The upper end of a toy car's suspension strut needs a piece that hangs it on the chassis and stops its compression. Take the upper eye's centre as datum and measure down the strut. The eye sits on a 3.2 mm steel shoulder, 4.6 mm long, on which it turns and rocks 8° sideways. An ABS sleeve ends 8.5 mm down; it is 10 mm across there, with a 5.5 mm bore that stays parallel for about 2 mm below a small lead-in and then narrows slowly to 5.1 mm. The head of a screw moves in that bore, its top 21.8 mm down at rest, and must be stopped after rising 6.2 mm. That stop takes 50 N in a landing. With four struts a car, 800,000 a year are needed.

The stop belongs on this piece, because the landing load then runs straight from screw head to eye and leaves the thin sleeve out. A 3 mm stem reaches down the bore to 15.6 mm, which is 21.8 less the 6.2 mm of travel. It carries 50 / 7.1 = 7 N/mm².

Above the stem, a plug of 5.44 mm fits the sleeve's mouth with 0.03 mm a side for solvent cement, and an 8 mm flange sits on the sleeve's end. Being ABS like the sleeve, the two fuse.

The eye is 3.4 mm wide, with a hole that flares from 3.4 mm in the middle to 4 mm at the faces, so it can rock about 10° on its shoulder. The mould parts along the axis and needs no slide: the eye's hole lies across the strut, in line with the opening direction.

CAD program (build123d, mm):

```python
"""Strut cap. z runs up the strut from its lower eye; the upper eye's centre, the brief's datum, is at z = 48."""

from build123d import *

CUT = Mode.SUBTRACT
UP = (0, 0, 1)
LEFT = (0, 1, 0)
WALL = 1.5
CORNER_R = WALL / 2


def winding(points):
    return 1 if sum(a[0] * b[1] - b[0] * a[1] for a, b in zip(points, points[1:] + points[:1])) > 0 else -1


def outline(points, r=0, on=Plane.XY, only=None):
    """A sketch of a polygon whose corners, or only some of them, have the radius r."""
    with BuildSketch(on) as sketch:
        Polygon(*points[::winding(points)], align=None)
        if r:
            fillet([sketch.vertices().sort_by_distance(corner)[0] for corner in only] if only else sketch.vertices(), r)
    return sketch.sketch


def turned(profile, at=(0, 0, 0), way=UP, mode=Mode.ADD, rounded=()):
    """Revolves points (radius, length along way); rounded names the inside corners among them."""
    frame = Plane(at, z_dir=way)
    section = outline(profile, CORNER_R if rounded else 0, Plane(at, x_dir=frame.x_dir, z_dir=-frame.y_dir), rounded)
    return revolve(section, Axis(at, way), mode=mode)


STRUT_L = 48
STRUT_OUT, STRUT_IN = 3, 6.2
EYE_R = 3.4
EYE_W = 3.4
SHOULDER_D = 3.2
SLEEVE_BORE = 5.2
SLEEVE_Z = (20, 39.5)
SLEEVE_FLOOR = 1.3
ROD_TOP = SLEEVE_Z[0] + SLEEVE_FLOOR + STRUT_OUT
PISTON_H = 1.9


def eye(z):
    """A strut's eye; its hole is flared both ways so that it can rock."""
    waist, mouth, half = SHOULDER_D / 2 + 0.1, SHOULDER_D / 2 + 0.42, EYE_W / 2
    turned([(0, -half), (EYE_R - 0.5, -half), (EYE_R, 0.5 - half), (EYE_R + 0.05, 0), (EYE_R, half - 0.5), (EYE_R - 0.5, half), (0, half)], (0, 0, z), LEFT)
    turned([(0, -half), (mouth, -half), (waist, 0), (mouth, half), (0, half)], (0, 0, z), LEFT, mode=CUT)


top, plug, stop = SLEEVE_Z[1], SLEEVE_BORE / 2 + 0.12, ROD_TOP + PISTON_H + STRUT_IN
with BuildPart() as cap:
    turned([(0, stop), (1.5, stop), (1.5, top - 2), (plug - 0.3, top - 1.9), (plug, top - 1.6), (plug, top), (4, top), (4, top + 1.2), (1.9, top + 1.6),
            (1.6, STRUT_L - 2.6), (0, STRUT_L - 2.6)])
    eye(STRUT_L)

result = cap.part
```
